In the second stage of a planetary gearbox, a sun gear must drive three planets of 36 teeth, module 0.6 and 20° pressure angle, whose axes lie 18 mm from its own, inside a fixed ring of 96 teeth, for a reduction of 5:1. Taking the front of the mesh as zero, the planets occupy 0 to 16 mm, a bronze bush of 6 mm bore and 10 mm length ends 0.1 mm in front, a cage with a 19 mm bore surrounds the gear from 16.5 to 20.5 mm, and the first-stage carrier's 6 mm disc, to which the gear is joined solidly, lies from 21.5 to 27.5 mm. The gear passes on 35 Nm at peak, turns at up to 1,200 rpm in grease, and is needed 3,000 times a year.

A 5:1 stage inside 96 ring teeth needs 96 / (5 - 1) = 24 teeth, which also fits the 18 mm centre distance. The teeth run on through the carrier's disc and serve there as a spline, so one hobbing pass cuts both gear and joint.

Over the last 6 mm the tips are ground from 15.6 to 15.3 mm, because they centre the gear in the carrier. At the front a 5.94 mm pilot, 7 mm long, runs in the bush with 0.06 mm of play. Pilot and ground tips are finished together, so they share one axis. The pilot is thinner than the 12.9 mm tooth root, which lets the hob run out freely.

The part is turned and hobbed from 16MnCr5, then case-hardened for the flanks while the core stays tough. Torsion at the root diameter is 16 x 35,200 / (π x 12.9³) = 84 MPa.

The part in build123d (millimetres):

```python
"""Output sun."""

import functools
import math
from build123d import *

LEAD = 0.5  # lead-in chamfer
EDGE = 0.3  # broken edge
GEAR_BEARING = (25, 47, 12)  # 6005: bore, outside, width
MODULE, PRESSURE_ANGLE, BACKLASH = 0.6, 20, 0.02  # off each gear's tooth thickness: about 9 arcmin at the gearbox's output from both stages, or 13 with 0.015 play in the planets' bearings
SUN_TEETH = 24
SUN_D = MODULE * (SUN_TEETH + 2)
OUTPUT_FACE = 16
WASHER = (10.2, 16, 0.5)  # bore, outside, thickness
STAGE_GAP = 1
OUTPUT_DISC = 6.5
OUTPUT_CHEEK = 4
INPUT_DISC = 6
SPLINE_D = 15.3
BUSH = (6, 10, 10)  # ISO 2795
SUN_PILOT_L = 7
FLANGE_WEB = 2
X_INNER_BEARING = GEAR_BEARING[2] + FLANGE_WEB
X_ABUT = X_INNER_BEARING + GEAR_BEARING[2]
X_OUTPUT_DISC = X_ABUT + STAGE_GAP
X_OUTPUT_MESH = X_OUTPUT_DISC + OUTPUT_DISC + WASHER[2]
X_OUTPUT_CHEEK = X_OUTPUT_MESH + OUTPUT_FACE + WASHER[2]
X_INPUT_DISC = X_OUTPUT_CHEEK + OUTPUT_CHEEK + STAGE_GAP


def polar(r, angle):
    return (r * math.cos(math.radians(angle)), r * math.sin(math.radians(angle)))


def chamfered(outline):
    """A turned outline as plain (diameter, z) points, with its chamfers worked in."""
    points = []
    for k, (d, z, *size) in enumerate(outline):
        if not size:
            points.append((d, z))
            continue
        for other in (outline[k - 1], outline[(k + 1) % len(outline)]):
            share = size[0] / math.hypot((other[0] - d) / 2, other[1] - z)
            points.append((d + (other[0] - d) * share, z + (other[1] - z) * share))
    return points


def half_section(outline):
    with BuildSketch(Plane.XZ) as section:
        with BuildLine():
            Polyline([(d / 2, z) for d, z in chamfered(outline)], close=True)
        make_face()
    return section.sketch


def flanks(teeth, radii, thinner, first=0):
    """For each involute tooth, the points of its rising and its falling flank at these radii."""
    alpha = math.radians(PRESSURE_ANGLE)
    base = MODULE * teeth / 2 * math.cos(alpha)

    def half(r):
        roll = math.acos(min(base / r, 1))
        return math.degrees((math.pi / 2 - thinner / MODULE) / teeth + math.tan(alpha) - alpha - math.tan(roll) + roll)

    middles = [first + 360 * k / teeth for k in range(teeth)]
    return [([polar(r, a - half(r)) for r in radii], [polar(r, a + half(r)) for r in reversed(radii)]) for a in middles]


@functools.cache
def tooth_gaps(teeth):
    """What the hob takes from a blank."""
    pitch = MODULE * teeth / 2
    root, base = pitch - 1.25 * MODULE, pitch * math.cos(math.radians(PRESSURE_ANGLE))
    (_, falling), (rising, _) = flanks(teeth, (root, base, pitch, pitch + 1.1 * MODULE), BACKLASH)[:2]
    with BuildSketch() as gap:
        with BuildLine():
            ThreePointArc(falling[:3])
            Polyline(falling[2], falling[3], rising[0], rising[1])
            ThreePointArc(rising[1:])
            Line(rising[3], falling[0])
        make_face()
    with BuildSketch() as gaps:
        with PolarLocations(0, teeth):
            add(gap.sketch)
    return gaps.sketch


OUTPUT_SUN_L = X_INPUT_DISC + INPUT_DISC - X_OUTPUT_MESH
SPLINE_FROM = OUTPUT_SUN_L - INPUT_DISC
OUTPUT_SUN = [
    (0, -SUN_PILOT_L), (BUSH[0] - 0.06, -SUN_PILOT_L, LEAD), (BUSH[0] - 0.06, 0), (SUN_D, 0, EDGE), (SUN_D, SPLINE_FROM),
    (SPLINE_D, SPLINE_FROM), (SPLINE_D, OUTPUT_SUN_L, EDGE), (0, OUTPUT_SUN_L)]
blank = OUTPUT_SUN
teeth = SUN_TEETH
width = OUTPUT_SUN_L

with BuildPart() as gear:
    revolve(half_section(blank), Axis.Z)
    extrude(tooth_gaps(teeth), amount=width, dir=(0, 0, 1), mode=Mode.SUBTRACT)

result = gear.part
```
